- Keeps fingers, cloth and grit out of the screw drive in the root of a prosthetic thumb, and its grease in.
- Datum: the drive screw's axis, which is also the thumb's swing axis. x runs toward the wrist, y toward the thumb's hinge at (−15.4, 14).
- Carrier to be covered: 14.4 mm wide, front face at x = −26.5, underside at y = −6.5. A channel 10.1 mm wide is open at the front, and a track 3.05 mm high runs along each side from x = −25 to −5.8. Behind, a collar 17.4 mm across begins at x = 0.5.
- Moving parts: a drum of 9.9 mm radius about the hinge, and lever prongs that reach x = −27.7 when the thumb is open, within 4.9 mm of the middle plane. When the thumb is fully bent, the inner wall of its base stands ahead of the carrier, from (−28.1, 9.9) to (−29.4, 2).
- The carrier swings 70° about the x axis, over a floor 9.4 mm from that axis.
- No working load, only touch and knocks. It must come off for greasing.
- Seen from outside, white. 100 a year.

The floor under the swinging thumb sets the outline. Side walls as deep as the front cover would put their corners √(8.4² + 5.2²) = 9.9 mm from the axis, and they would strike the floor at 9.4. So the sides are only strips, 6 mm high over the 3 mm tracks, whose corners pass at 8.9 mm. The front cover is narrower and may go down to y = −5.2. Ahead, the base of the bent thumb sets the outline: it passes the cover's corner at (−29.1, 2.3) with 0.3 mm, and above that corner the cover steps back to x = −27.6. At the rear the strips end 0.1 mm short of the collar.

The strips are 1.1 mm thick, and so is the front cover where it stands just ahead of the open thumb's prongs, at x = −28 to −29.1. Above them a block fills the mouth of the channel, hollowed to 10.2 mm about the hinge, so that only 0.3 mm is open along the drum.

Strips, block and hollow in one thin piece suit powder printing in PA12, painted white. The hood slides on from the front with 0.1 mm for a bed of silicone, which holds it and lets it be pulled off for greasing.

The model, in build123d:

```python
"""Thumb hood."""

import math
from collections import namedtuple
from functools import cache
from build123d import *

PLAY = 0.3  # between printed faces that move
BOND = 0.1  # bed of silicone between the hood and the carrier
FAR = 60  # a cut that runs right through
Joint = namedtuple("Joint", "ball flat ear pin tongue slot anchor lug lug_w lever wedges")
THUMB_ROOT = Joint(7.4, 7.2, 5, 3, 0, 0, (4.7, -62), None, 0, None, (0, 0, 0))
SHEET = 1.5  # thickness of the thumb's levers, which end in the prongs
THUMB_TRAVEL = 60
BEND_ARM = 14
COVER_T, DRUM_R = 1.1, 9.9
HOOD_FRONT, HOOD_STRIPS = [(-29.1, -5.2), (-29.1, 2.3), (-27.6, 4.9), (-27.6, 9.1)], (-3, 3)  # its outline, and the edges of the strips over the tracks
HOOD_POCKET = [(-28, -3), (-28, 1.7), (-24.4, 7.9), (-23.9, 8.5)]
SEAT_L = 4.2
CUP_L = 1.8
NOSE_L = 2.5
NOSE_X = SEAT_L + CUP_L
FRAME_REAR = NOSE_X + NOSE_L - 0.2
FRAME_W = 14.4
FRAME_CHANNEL_W = 10.1
LINK_Z = 3.4
BEND_STROKE = 2 * BEND_ARM * math.tan(math.radians(THUMB_TRAVEL / 2))
Frame = namedtuple("Frame", "front floor back stroke foot screws dowels")
BEND_FRAME = Frame(-26.5, -4.3, -7.3, BEND_STROKE, None, None, None)
CARRIER_HALF = 6.5
COLLAR_X = 0.5


def polar(radius, angle):
    return Vector(radius * math.cos(math.radians(angle)), radius * math.sin(math.radians(angle)))


def tan(angle):
    return math.tan(math.radians(angle))


THUMB_PIVOT = Vector(BEND_FRAME.back - BEND_STROKE / 2, BEND_ARM)  # in the carrier


def block(x, y, z, mode=Mode.ADD):
    """A box between two x, two y and two z."""
    with Locations((min(x), min(y), min(z))):
        Box(abs(x[1] - x[0]), abs(y[1] - y[0]), abs(z[1] - z[0]), align=Align.MIN, mode=mode)


def polygon(points, mode=Mode.ADD):
    """A polygon through points in either sense."""
    points = [Vector(p) for p in points]
    area = sum(a.X * b.Y - a.Y * b.X for a, b in zip(points, points[1:] + points[:1]))
    Polygon(*(points if area > 0 else points[::-1]), align=None, mode=mode)


def circle(at, radius, mode=Mode.ADD):
    with Locations(at):
        Circle(radius, mode=mode)


def layer(sketch, span, mode=Mode.ADD, both_sides=False):
    """Extrudes a sketch between two z, and with both_sides between their negatives too."""
    for low, high in (span, (-span[1], -span[0]))[: 1 + both_sides]:
        extrude(sketch.moved(Pos(0, 0, low)), high - low, dir=(0, 0, 1), mode=mode)


def carrier_outline():
    """Side view of the carrier: the drive's frame, with cheeks that rise to the thumb's hinge."""
    front, rise = BEND_FRAME.front, THUMB_ROOT.ball
    with BuildSketch() as outline:
        with BuildLine():
            nose, back = THUMB_PIVOT + polar(rise, 155), THUMB_PIVOT + polar(rise, 25)
            foot = back.X + (back.Y - CARRIER_HALF) * tan(25)
            Polyline(nose, (front, nose.Y - (nose.X - front) / tan(25)), (front, -CARRIER_HALF), (FRAME_REAR, -CARRIER_HALF), (FRAME_REAR, CARRIER_HALF), (foot, CARRIER_HALF), back)
            CenterArc(THUMB_PIVOT, rise, 25, 130)
        make_face()
        fillet(outline.vertices().sort_by_distance((foot, CARRIER_HALF))[0], 3.5)
    return outline.sketch


def carrier_seat(more=0.0):
    """The carrier's side view with the bond line of its covers."""
    with BuildSketch() as outline:
        add(carrier_outline())
        offset(amount=BOND + more)
    return outline.sketch


@cache
def make_thumb_hood():
    """Slides onto the carrier from the front."""
    inner = FRAME_W / 2 + BOND
    with BuildSketch() as outline:
        polygon([*HOOD_FRONT, (COLLAR_X - BOND, HOOD_FRONT[-1][1]), (COLLAR_X - BOND, HOOD_FRONT[0][1])])
        fillet(outline.vertices().filter_by_position(Axis.X, -FAR, 0), COVER_T)
    with BuildPart() as hood:
        layer(outline.sketch, (-inner - COVER_T, inner + COVER_T))
        block((-FAR, FAR), HOOD_STRIPS, (-FAR, FAR), Mode.INTERSECT)
        layer(outline.sketch, (-inner, inner))
        layer(carrier_seat(), (-inner, inner), Mode.SUBTRACT)
        block((THUMB_PIVOT.X, FAR), (-FAR, FAR), (-inner, inner), Mode.SUBTRACT)
        block((BEND_FRAME.front - BOND, HOOD_POCKET[-1][0]), (0, HOOD_FRONT[-1][1]), (BOND - FRAME_CHANNEL_W / 2, FRAME_CHANNEL_W / 2 - BOND))
        with BuildSketch() as pocket:  # for the prongs of the open thumb, and for the drum
            polygon([*HOOD_POCKET, THUMB_PIVOT, (0, HOOD_POCKET[0][1])])
            circle(THUMB_PIVOT, DRUM_R + PLAY)
        layer(pocket.sketch, (-LINK_Z - SHEET - PLAY, LINK_Z + SHEET + PLAY), Mode.SUBTRACT)
    return hood.part


result = make_thumb_hood()
```
